A camera head swivels in a fork on two trunnions. This one also drives it. Positions are in mm outward from the head's centre, along the swivel axis.

- Head: a seat of 15 diameter whose floor is at 27, with a 12 x 1 O-ring let into that floor, which seals on the trunnion's end, and three M2 threads on a 9.2 circle, reached from outside.
- Fork: a bearing of 15 x 21 x 4 from 33 to 37, with a rubber seal on the same 15 diameter just inside it. The boss round the bearing is 24.4 across and ends at 37. The floor round the boss is at 34.5.
- Fork cover: its inside is at 38.8.
- Driving gear: module 0.6, 39 teeth, 20 degrees, from 34.65 to 38.65, its axis 29.1 away.
- Torque: 1 N m peak.
- Damp at the seal; 100 a year.

There is only 4.3 mm between the fork's floor and its cover, and the bearing boss takes up 2.5 mm of that. A separate gear with its own fastening wouldn't fit, so gear and journal are one piece of stainless 303, turned and then hobbed.

The centre distance fixes the teeth: 2 x 29.1 / 0.6 − 39 = 58. They run from 35 to 38.5. Inside them the gear is hollowed to 25.2 mm, so it sits over the boss like a dish. A web 1.2 mm thick joins it to the journal, 0.3 mm clear of the boss. The tooth force is only 1 N m / 17.4 mm = 57 N.

The journal is 15.006 mm, tight in the bearing, and runs on into the head's seat. A 16.8 mm shoulder stops the bearing's inner ring.

Three counterbores 5.5 mm deep sink the M2 heads below the cover and leave 6 mm under them. A 4 mm bore runs through the middle.

CAD program (CadQuery, mm):

```python
"""Gear trunnion. Its gear is dished over the fork's bearing boss."""

from math import acos, cos, pi, radians, sin, tan
import cadquery as cq

LEAD = 0.5  # from the fork's floor to the teeth
EDGE = 0.3  # broken edge
TIGHT = 0.006  # put on the journal of a bearing's inner ring: k5
B6702 = (15, 21, 4)
CLOSE_M2 = 2.2  # ISO 273, fine
FINE_M = 0.6
FINE_WHEEL_Z = 58
FINE_W = 4
PLATEAU_X = 34.5
SWIVEL_BOSS = 24.4
SWIVEL_BOSS_X = 37
HEAD_W = 58
TRUNNION_SINK = 2
TRUNNION_PCD = 9.2
TRUNNION_GRIP = 6
HEAD_WAY = (4, 7)


def flank(module, teeth, backlash):
    """(radius, half angle) along an involute flank, from root to tip."""
    pitch = module * teeth / 2
    base, root, tip = pitch * cos(radians(20)), pitch - 1.25 * module, pitch + module
    involute = lambda r: tan(acos(base / r)) - acos(base / r)
    half = lambda r: (pi * module / 2 - backlash) / (2 * pitch) + involute(pitch) - involute(max(r, base))
    start = max(base, root + 0.3 * module)
    return [(root, half(start) + 0.22 * module / root)] + [(r, half(r)) for r in (start, (3 * start + 2 * tip) / 5, tip)]


def tooth_flanks(module, teeth, backlash, angle=0):
    at = lambda r, a: (r * cos(angle + a), r * sin(angle + a))
    return [[at(r, s * a) for r, a in flank(module, teeth, backlash)] for s in (-1, 1)]


def backlash_of(module):
    return round(0.07 * module, 2)


def gear(module, teeth, z, width):
    """A 20 degree involute gear, one tooth on +x."""
    profile = cq.Workplane("XY", origin=(0, 0, z))
    for k in range(teeth):
        rise, fall = tooth_flanks(module, teeth, backlash_of(module), 2 * pi * k / teeth)
        profile = profile.lineTo(*rise[0]) if k else profile.moveTo(*rise[0])
        profile = (
            profile.lineTo(*rise[1])
            .threePointArc(rise[2], rise[3])
            .lineTo(*fall[3])
            .threePointArc(fall[2], fall[1])
            .lineTo(*fall[0])
        )
    return profile.close().extrude(width)


TRUNNION_X, TRUNNION_TOP, TRUNNION_SHOULDER = HEAD_W / 2 - TRUNNION_SINK, PLATEAU_X + FINE_W, 16.8
TRUNNION_WEB = SWIVEL_BOSS_X + EDGE  # underside of the gear's web


def trunnion():
    """z counts from the camera's axis."""
    journal, way = (B6702[0] + TIGHT) / 2, HEAD_WAY[0] / 2
    return (
        cq.Workplane("XZ")
        .polyline([
            (way, TRUNNION_X),
            (journal - EDGE, TRUNNION_X),
            (journal, TRUNNION_X + EDGE),
            (journal, SWIVEL_BOSS_X),
            (TRUNNION_SHOULDER / 2, SWIVEL_BOSS_X),
            (TRUNNION_SHOULDER / 2, TRUNNION_TOP),
            (way + 0.5, TRUNNION_TOP),
            (way, TRUNNION_TOP - 0.5),
        ])
        .close()
        .revolve(360, (0, 0, 0), (0, 1, 0))
    )


teeth = PLATEAU_X + LEAD
result = (
    gear(FINE_M, FINE_WHEEL_Z, teeth, TRUNNION_TOP - teeth)
    .faces("<Z")
    .workplane(origin=(0, 0, teeth))
    .cboreHole(TRUNNION_SHOULDER - 1, SWIVEL_BOSS + 0.8, TRUNNION_WEB - teeth)
    .union(trunnion())
    .faces(">Z")
    .workplane(origin=(0, 0, TRUNNION_TOP))
    .polarArray(TRUNNION_PCD / 2, 0, 360, 3)
    .cboreHole(CLOSE_M2, 4, TRUNNION_TOP - TRUNNION_X - TRUNNION_GRIP)
)
```
